A bench machine stands on a frame of 40 mm high rails, with one leg at each corner. Design the leg. Heights count down from the frame's top face, which is 152 mm above the bench.

- Two rails butt against adjacent sides of the leg, from 0 to 40 mm.
- Under each rail a 40 × 40 × 30 mm corner bracket lies against the leg, centred on its side. Its M8 screw enters the leg at 60 mm.
- A levelling foot screws in from below. Its M12 stud is 50 mm long and starts 24 mm above the bench; a 6 mm locknut goes on it.
- The foot must adjust by at least 5 mm each way.
- If the frame rocks on two feet, one leg carries 270 N.
- Workshop use, with spatter and dust.
- 1,200 a year.

The leg needs an M8 fixing on two neighbouring sides and a thread in its lower end. A 40 × 40 T-slot extrusion in 6063-T6 has a slot in every side, so a slot nut takes each bracket screw at any height and no side hole is drilled. One sawn length serves all four corners.

I cut it to 105 mm. The brackets end 80 mm below the top, and the leg's lower end then stands 47 mm above the bench. That leaves 23 mm of stud showing, enough for the locknut and a spanner.

The 6.8 mm core is opened and tapped M12 for 35 mm. At the nominal height 27 mm of stud is engaged. The foot can go in another 8 mm, or out 15 mm and still hold by 12 mm, one diameter. The load of 270 N is slight for this section. Tumbling breaks the sawn edges before anodising.

The model, in FreeCAD:

```python
"""Leg. Its lower end lies on z = 0, and z runs up to the frame's top face at 105."""

import FreeCAD as App
import Part
from FreeCAD import Vector

PITCH = {3: 0.5, 4: 0.7, 5: 0.8, 6: 1, 8: 1.25, 10: 1.5, 12: 1.75}  # ISO coarse threads
TAP_DRILL = {3: 2.5, 4: 3.3, 5: 4.2, 6: 5, 8: 6.8, 10: 8.5, 12: 10.2}
CELL, CELL_R, CORE_D, CORNER_VOID, CORNER_VOID_AT = 40, 4, 6.8, 5.5, 15
SLOT_W, SLOT_LIP, SLOT_DEEP, SLOT_ROOM, SLOT_FLOOR = 8.2, 4.5, 12.2, 20.4, 11.6
LEG_L = 105
LEG_THREAD = 35


def sink(shape, d, depth):
    return shape.cut(Part.makeCylinder(d / 2, depth))


def tapped(shape, d, depth):
    """A blind thread, drilled three pitches deeper."""
    shape = sink(shape, d, depth)
    return sink(shape, TAP_DRILL[d], depth + 3 * PITCH[d])


def rounded_bar(width, radius, length):
    """A square bar on the z axis with its long edges rounded."""
    bar = Part.makeBox(width, width, length, Vector(-width / 2, -width / 2, 0))
    return bar.makeFillet(radius, [e for e in bar.Edges if e.BoundBox.ZLength > length / 2])


def profile(length):
    half = CELL / 2
    floor, lip = half - SLOT_DEEP, half - SLOT_LIP
    knee = floor + (SLOT_ROOM - SLOT_FLOOR) / 2
    flank = [(SLOT_FLOOR / 2, floor), (SLOT_ROOM / 2, knee), (SLOT_ROOM / 2, lip), (SLOT_W / 2, lip), (SLOT_W / 2, half - 0.8), (SLOT_W / 2 + 0.8, half)]
    outline = flank + [(-x, y) for x, y in flank[::-1]]
    points = [Vector(x, y, 0) for x, y in outline + outline[:1]]
    slot = Part.Face(Part.makePolygon(points)).extrude(Vector(0, 0, length))
    void = rounded_bar(CORNER_VOID, 1.5, length)

    cuts = [slot.rotated(Vector(0, 0, 0), Vector(0, 0, 1), a) for a in (0, 90, 180, 270)]
    cuts.append(Part.makeCylinder(CORE_D / 2, length))
    for x in (-CORNER_VOID_AT, CORNER_VOID_AT):
        for y in (-CORNER_VOID_AT, CORNER_VOID_AT):
            cuts.append(void.translated(Vector(x, y, 0)))
    return rounded_bar(CELL, CELL_R, length).cut(cuts)


leg = profile(LEG_L)
leg = tapped(leg, 12, LEG_THREAD)

result = leg.removeSplitter()
Part.show(result)
```
